When a valve actuator's outer cover is off, a second lid must still guard the motor, its leads and the 24 V control board, and it must lift off for wiring. In mm from the output shaft's axis (x, y) and up from the floor under the lid, the 36 mm motor is centred at (14.8, 63.1) with solder tags up to 59, the board covers x -38 to 12 and y 85 to 161, a 6 mm supply cable enters from the far y side at x = -13, and M4 threads lie beneath the floor at (-48, 100), (44, 55) and (22, 148). Outside it must remain a hand-operated button at (35.4, 99.8), 15 mm across its grip, with finger room, and 35 mm round the shaft's axis; the outer cover leaves 80 mm of height, the air is -20 to 50 °C, and 3,000 are needed yearly.

This lid encloses electrical parts, so I use flame-retardant PC-ABS, injection moulded as one shell with 2 mm walls and 1° of draft.

Its plan follows what it covers: 80 mm wide round the motor and 58 mm along the board, with a slanting wall between. That wall stays 18.5 mm from the button's axis, which leaves about 11 mm for fingers beside the grip. The front wall is 40 mm from the output shaft's axis.

The lid is 68 mm high. Its ceiling lies 7 mm above the solder tags, so the leads can bend over, and its walls clear the motor by at least 2 mm.

The cable passes through an 18 x 20 mm notch, open at the lower edge, so the lid lifts off over a connected cable, and the mould needs no slide there. Three flat ears with 4.5 mm holes reach the M4 threads from outside the walls, so no screw takes room from the board.

The model, in FreeCAD:

```python
"""Inner lid. Shuts in motor, leads and board; the release button and the output shaft stay outside."""

import math

import FreeCAD as App
import Part
from FreeCAD import Vector

LID_SCREWS = [(-48, 100), (44, 55), (22, 148)]
CASE_WALL = 2
LID, LID_H, LID_EAR, CABLE_GATE = [(-42, 40), (38, 40), (38, 77), (16, 89.5), (16, 165), (-42, 165)], 68, 11, (18, 20)
BOARD_AT = (-13, 123)
DRAFT = 1


def lid_outline(inset, z):
    """LID with corners rounded to 5, then moved inwards by inset, at height z."""
    points = [Vector(x, y, z) for x, y in LID]
    arcs = []
    for i, corner in enumerate(points):
        before = (corner - points[i - 1]).normalize()
        after = (points[(i + 1) % len(points)] - corner).normalize()
        n1 = Vector(-before.y, before.x, 0)
        n2 = Vector(-after.y, after.x, 0)
        side = 1 if before.cross(after).z > 0 else -1  # -1 at the inward corner
        centre = corner + (n1 + n2) * (side * 5 / (1 + n1.dot(n2)))
        reach = side * (5 - side * inset)
        middle = (n1 + n2).normalize()
        arcs.append((centre - n1 * reach, centre - middle * reach, centre - n2 * reach))

    edges = []
    for i, arc in enumerate(arcs):
        edges.append(Part.Arc(*arc).toShape())
        edges.append(Part.LineSegment(arc[2], arcs[(i + 1) % len(arcs)][0]).toShape())
    return Part.Wire(edges)


def lid_block(inset):
    height = LID_H - inset
    lean = height * math.tan(math.radians(DRAFT))
    block = Part.makeLoft([lid_outline(inset, 0), lid_outline(inset + lean, height)], True, True)
    top_edges = [e for e in block.Edges if e.CenterOfMass.z > height - 0.01]
    return block.makeFillet(3 - inset, top_edges)


def lid_ear(x, y):
    r = LID_EAR / 2
    x0, x1 = sorted((x, x - 6 if x > 0 else x + 6))
    outline = Part.Wire([
        Part.LineSegment(Vector(x0, y - r, 0), Vector(x1, y - r, 0)).toShape(),
        Part.Arc(Vector(x1, y - r, 0), Vector(x1 + r, y, 0), Vector(x1, y + r, 0)).toShape(),
        Part.LineSegment(Vector(x1, y + r, 0), Vector(x0, y + r, 0)).toShape(),
        Part.Arc(Vector(x0, y + r, 0), Vector(x0 - r, y, 0), Vector(x0, y - r, 0)).toShape(),
    ])
    return Part.Face(outline).extrude(Vector(0, 0, CASE_WALL))


def cable_gate():
    width, height = CABLE_GATE
    x, y = BOARD_AT[0], LID[-1][1] - 5
    lean = height * math.tan(math.radians(3))
    outline = Part.makePolygon([
        Vector(x - width / 2, y, 0),
        Vector(x + width / 2, y, 0),
        Vector(x + width / 2 - lean, y, height),
        Vector(x - width / 2 + lean, y, height),
        Vector(x - width / 2, y, 0),
    ])
    return Part.Face(outline).extrude(Vector(0, 10, 0))


lid = lid_block(0).multiFuse([lid_ear(x, y) for x, y in LID_SCREWS]).removeSplitter()
lid = lid.cut(lid_block(CASE_WALL)).cut(cable_gate())
for x, y in LID_SCREWS:
    lid = lid.cut(Part.makeCylinder(4.5 / 2, CASE_WALL + 2, Vector(x, y, -1)))

result = lid.removeSplitter()
Part.show(result)
```
